- Slides in a blind bore and presses a spring's force on the heel of a small latch, which snaps between two positions as it turns.
- Datum: floor of the bore.
- Bore: 3.03 mm across at the floor, widening evenly to 3.2 mm at a height of 9.8 mm, where it opens into the latch's slot.
- Spring: stands on the floor; 2.8 mm outside, 1.8 mm inside, 6.9 mm long with the latch shut, then pushing with 15 N.
- Latch heel: its face is 10.3 mm up when shut and 10.5 mm when open. Between the two, a rounded corner forces it down to 9.94 mm. The heel presses about 0.8 mm off the bore's axis.
- Operated many times a day; oil mist and lint.
- 20,000 a year.

The heel's corner scrapes across the plunger at every opening, so its face must be hard. It is 16MnCr5, turned from 3 mm bright bar, case hardened and tumbled. The head keeps the bar's own diameter, so only the stem and the ends are cut. Cold heading in one blow is ruled out: the head would take 12 mm of 1.6 mm wire, 7.5 times the wire's diameter, and one blow upsets about 2.5 times.

The head fills the 3.4 mm between spring and heel. At 3 mm across it has about 0.15 mm of play in the tapered bore, and still clears it at the lowest point of travel. Because the heel presses off centre, the head is longer than it is wide, which limits tilting.

The stem is 1.6 mm across and 3 mm long. It stands inside the spring with 0.1 mm a side and keeps the upper coils central. At the bottom of the stroke it is still 3.5 mm above the bore's floor. Both ends are chamfered by 0.15 mm, to enter the spring and to spare the bore's wall.

The model, in FreeCAD:

```python
"""Latch plunger.

Z = 0 is the shoulder that the spring presses on, 6.9 mm above the bore's floor with the latch shut; +Z points to the heel.
"""

import FreeCAD as App
import Part
from FreeCAD import Vector

PLUNGER_D, PLUNGER_H, PLUNGER_CHAMFER, STEM_D, STEM_L = 3, 3.4, 0.15, 1.6, 3

plunger = Part.makeCylinder(PLUNGER_D / 2, PLUNGER_H)
stem = Part.makeCylinder(STEM_D / 2, STEM_L, Vector(0, 0, -STEM_L))
body = plunger.fuse(stem)

end_edges = [
    e
    for e in body.Edges
    if any(abs(e.CenterOfMass.z - z) < 1e-4 for z in (-STEM_L, PLUNGER_H))
]
result = body.makeChamfer(PLUNGER_CHAMFER, end_edges)
Part.show(result)
```
